Design the door of a small terminal cabinet that stands behind a welding robot.

- Cabinet: rim 436 × 276 mm outside. Origin at its centre, in the plane of the rim.
- The door's outer face lies 14 mm in front of the rim.
- A foam edge seal, 3 mm thick, rides on the door's own rim and should be squeezed to 2 mm all round.
- Hinges: two weld-on eyes at 88 mm above and below the centre, on an axis 224 mm to one side and 1 mm in front of the rim. The door swings wide and lifts off.
- Lock: a quarter-turn barrel with M22 thread, 173 mm to the other side, at mid-height. Its cam pulls the door in.
- Earth: the cabinet holds 230 V. The door's earth wire goes to an M6 × 10 weld stud on its inside, 170 mm to the hinge side and 90 mm above the centre.
- Scale dust and spatter; the seal must stay closed at the corners.
- 100 a year.

The foam only seals if the door stays flat between one lock and two hinges. A folded rim gives that stiffness cheaply, so the door is a shallow tray in 1.5 mm DC01, which also takes the welded hinges.

It covers the cabinet's full 436 × 276 mm, so both rims meet edge to edge. The rim is 12 mm deep: 14 mm to the outer face, less the 2 mm left for the squeezed foam.

The blank is laser-cut with the 22.3 mm lock hole, and all four sides fold the same way with a 1.5 mm inside radius. The bends stop 0.5 mm short of the corner lines, and the sides above them clear each other by 0.2 mm, so they don't collide in the brake. The corner seams are then welded shut against dust, and ground flush with the rim. Powder coating comes last, after the hinges and the earth stud are on, so no bare weld is left to rust. The stud's thread and collar are masked, so that the earth lug touches metal.

The sides are longer than their bends, for the sake of the corners. Sides that ended with the bends would leave seams 2.8 mm wide, and a 2 mm rounding of their ends would open them to 5.7 mm at the rim, right under the foam: too wide to weld well in 1.5 mm sheet, and a way in for dust. So each side grows by 1.8 mm at both ends above the bend, with square corners; that closes the seams to 0.3 mm. Only between the bends themselves does a small hole stay at each corner, up to 2.8 mm wide on the inside and well away from the foam; the weld fills it.

The part in CadQuery (millimetres):

```python
"""Door. The origin is the middle of its outer face, 14 mm in front of the cabinet's rim; x points to the hinges, y down and z into the cabinet."""

import math
import cadquery as cq

SHELF_T = 12
ROOF_Z = 236
CABINET_X, CABINET_Y, CABINET_Z, CABINET_T = (448, 580), (-266, 170), (ROOF_Z + SHELF_T, 524), 1.5  # the cabinet's extent, measured from the middle of the robot's foot
CABINET_MID = (sum(CABINET_Y) / 2, sum(CABINET_Z) / 2)
DOOR_FACE = CABINET_X[1] + 14
DOOR_GAP = 2
LOCK_SPOT = (CABINET_Y[0] + 45, CABINET_MID[1])
LOCK_THREAD = 22

# The corner seams are welded shut; they are drawn as they leave the brake
depth = DOOR_FACE - CABINET_X[1] - DOOR_GAP
u, v, reach = (CABINET_Y[1] - CABINET_Y[0]) / 2 - 2 * CABINET_T, (CABINET_Z[1] - CABINET_Z[0]) / 2 - 2 * CABINET_T, depth - 2 * CABINET_T
relief, growth = 0.5, 1.8  # each bend stops short of the corner lines, and the side above it runs on


def leg(edge, half, angle):
    """A leg bent up at the distance edge from the middle, turned about z; the bend has one thickness as its inside radius."""
    t = CABINET_T
    s = math.sqrt(0.5)
    bend = (
        cq.Workplane("XZ")
        .moveTo(edge, 0)
        .threePointArc((edge + 2 * t * s, 2 * t - 2 * t * s), (edge + 2 * t, 2 * t))
        .lineTo(edge + t, 2 * t)
        .threePointArc((edge + t * s, 2 * t - t * s), (edge, t))
        .close()
        .extrude(half, both=True)
    )
    # Square ends leave seams of 0.3 up to the rim
    side = (
        cq.Workplane("XY")
        .box(t, 2 * (half + growth), reach, centered=(False, True, False))
        .translate((edge + t, 0, 2 * t))
    )
    return bend.union(side).rotate((0, 0, 0), (0, 0, 1), angle)


result = (
    cq.Workplane("XY")
    .rect(2 * u, 2 * v)
    .moveTo(LOCK_SPOT[0] - CABINET_MID[0], 0)
    .circle((LOCK_THREAD + 0.3) / 2)
    .extrude(CABINET_T)
    .union(leg(u, v - relief, 0))
    .union(leg(u, v - relief, 180))
    .union(leg(v, u - relief, 90))
    .union(leg(v, u - relief, 270))
)
```
